Finished jacks are tested by touching the four upright leads of their two LEDs from above. This part carries the four spring probes on a steel arm that moves down 10 mm.

1. Across the jack, the leads stand 3.85 and 6.15 mm to each side of the middle. They are 12.5 mm behind the arm's flat face.
2. The arm is 6 mm thick and has two holes for M3 screws, 4 mm to each side of the middle. Heights count from these.
3. Each probe is 1.4 mm across and 20 long, with a 2 mm head. Its press ring, 1.49 across and 1.5 long, starts 10 mm above the tip. The tips must stand 12 mm below the screws.
4. The probes must be insulated from each other and from the arm.
5. The cylinder pulls with 32 N.

Twenty are needed a year.

Acetal insulates, and it gives enough to grip a press ring, so the block needs no sleeves. It is milled from bar as a plain block, 18 mm wide, 16 deep and 10 high.

Four 1.4 mm holes run right through, at the places of the leads. Between the two of a pair 0.9 mm of acetal remains. The probes' rings lie 0.5 to 2 mm below the screws' axis, well inside the 10 mm height, so each probe is held near its middle and guided above and below.

Two M3 threads, 7 mm deep, enter from the face that lies on the arm. With their tap drill they end about 2.5 mm short of the probe holes, so a screw can't touch a probe. At 32 N the load on the block is slight, and the hole spacing sets its size.

The model, in FreeCAD:

```python
"""Test block. x counts from the middle of the jack, y runs to the rear and z up; the arm's flat face lies at y = -20, and its screws at z = 38."""

import math
import FreeCAD as App
import Part
from FreeCAD import Vector

Y = Vector(0, 1, 0)
Z = Vector(0, 0, 1)
PITCH = {3: 0.5, 4: 0.7, 5: 0.8, 6: 1, 8: 1.25, 10: 1.5, 12: 1.75, 16: 2}
TAP_DRILL = {3: 2.5, 4: 3.3, 5: 4.2, 6: 5, 8: 6.8, 10: 8.5, 12: 10.2, 16: 14}
HOUSING = (16, 16, 14)
LED_OFFSET = 5
LEAD = 0.5
LEAD_PITCH = 2.3
CHANNEL = HOUSING[1] / 2 + 0.25
RAM_Y = (-26, -20)
RAM_TOP = 43
RAM_SCREWS_X = (-4, 4)
RAM_SCREW_Z = 38
TEST_BLOCK = (18, 33)
HOUSING_FACE = CHANNEL - HOUSING[1]


def about(width, middle=0):
    return (middle - width / 2, middle + width / 2)


def block(x, y, z):
    return Part.makeBox(x[1] - x[0], y[1] - y[0], z[1] - z[0], Vector(x[0], y[0], z[0]))


def rods(d, points, way, length):
    return [Part.makeCylinder(d / 2, length, Vector(*p), way) for p in points]


def tap(m, points, way, depth):
    """Blind threads, with their tap drill three pitches deeper."""
    r, deep = TAP_DRILL[m] / 2, depth + 3 * PITCH[m]
    corners = [(0, 0), (m / 2, 0), (m / 2, depth), (r, depth), (r, deep), (0, deep + r * math.tan(math.radians(31)))]
    profile = Part.makePolygon([Vector(u, 0, v) for u, v in corners + corners[:1]])
    hole = Part.Face(profile).revolve(Vector(0, 0, 0), Z, 360)
    turn = App.Rotation(Z, way)
    return [hole.transformed(App.Placement(Vector(*p), turn).toMatrix()) for p in points]


def test_pins():
    return [(x + lead, HOUSING_FACE + LEAD / 2, RAM_TOP) for x in about(2 * LED_OFFSET) for lead in about(LEAD_PITCH)]


def make_test_block():
    w, bottom = TEST_BLOCK
    p = block(about(w), (RAM_Y[1], -4), (bottom, RAM_TOP))
    holes = rods(1.4, test_pins(), -Z, RAM_TOP - bottom)
    holes += tap(3, [(x, RAM_Y[1], RAM_SCREW_Z) for x in RAM_SCREWS_X], Y, 7)
    return p.cut(holes)


result = make_test_block()
Part.show(result)
```
